Two of these, on one line, hinge a steel ball inside the barrel of a lamp's head joint, so 8,000 are needed a year. From the ball's centre, each side has a flat at 6.2 mm with a reamed 3.5 mm hole that breaks into a 7 mm cord passage, and the barrel's wall lies from 6.75 to 8 mm, with a reamed 4.5 mm hole. Each pin must stay in the ball, turn dry in the barrel through 90 degrees under 150 N, keep out of the cord's way and not stand proud of the barrel, where it is seen among brass-coloured parts.

A stepped pin does it without a clip or thread. The shank is 3.53 mm thick, so it presses into the 3.5 mm hole with 0.03 mm of grip. The head is 4.45 mm across and turns in the barrel with 0.05 mm of play. Its shoulder lands on the ball's flat, so pressing stops at the right depth.

From that flat to the cord's passage is 2.7 mm, and the shank is 2.6 mm long, so it ends just short of the cord. The head is 1.4 mm long, so its flat end lies 7.6 mm from the ball's centre. A 1.8 mm head would be level with the barrel only along the middle: at the head's sides the barrel has curved away to 7.68 mm, and the edge would stand 0.3 mm proud. Of the 1.4 mm, 0.85 mm bears in the wall, at 40 MPa. Along the middle the end lies 0.4 mm deep in its hole, so a 4 mm punch presses the pin home.

I turn it from brass: it runs dry on steel and has the right colour without plating. The load is light, 150 N over 9.8 mm² of shank, or 15 MPa in shear. Shank and head are cut in one chucking, which keeps them in line, and a 0.3 mm chamfer starts the press.

The part in FreeCAD (millimetres):

```python
"""Hinge pin. Pressed into the ball up to its shoulder; its head turns in the barrel's wall.

The origin is at the shoulder, 6.2 mm from the ball's centre, and z points outward.
"""

import FreeCAD as App
import Part
from FreeCAD import Vector

EDGE = 0.3  # edge break
RUN_PLAY = 0.05  # of a turned journal in a reamed hole
SWIVEL_D = 16
BALL_AF = 12.4
PIN_D, PIN_L, PIN_HEAD, PIN_GRIP = 3.5, 2.6, 4.5, 0.03
PIN_SINK = 0.4  # keeps the head's flat end under the barrel's round, at its sides too
PIN_HEAD_T = (SWIVEL_D - BALL_AF) / 2 - PIN_SINK

pin = Part.makeCylinder((PIN_D + PIN_GRIP) / 2, PIN_L, Vector(0, 0, -PIN_L))
pin = pin.makeChamfer(EDGE, [e for e in pin.Edges if e.BoundBox.ZMax < -PIN_L / 2])
head = Part.makeCylinder((PIN_HEAD - RUN_PLAY) / 2, PIN_HEAD_T)

result = pin.fuse(head).removeSplitter()
Part.show(result)
```
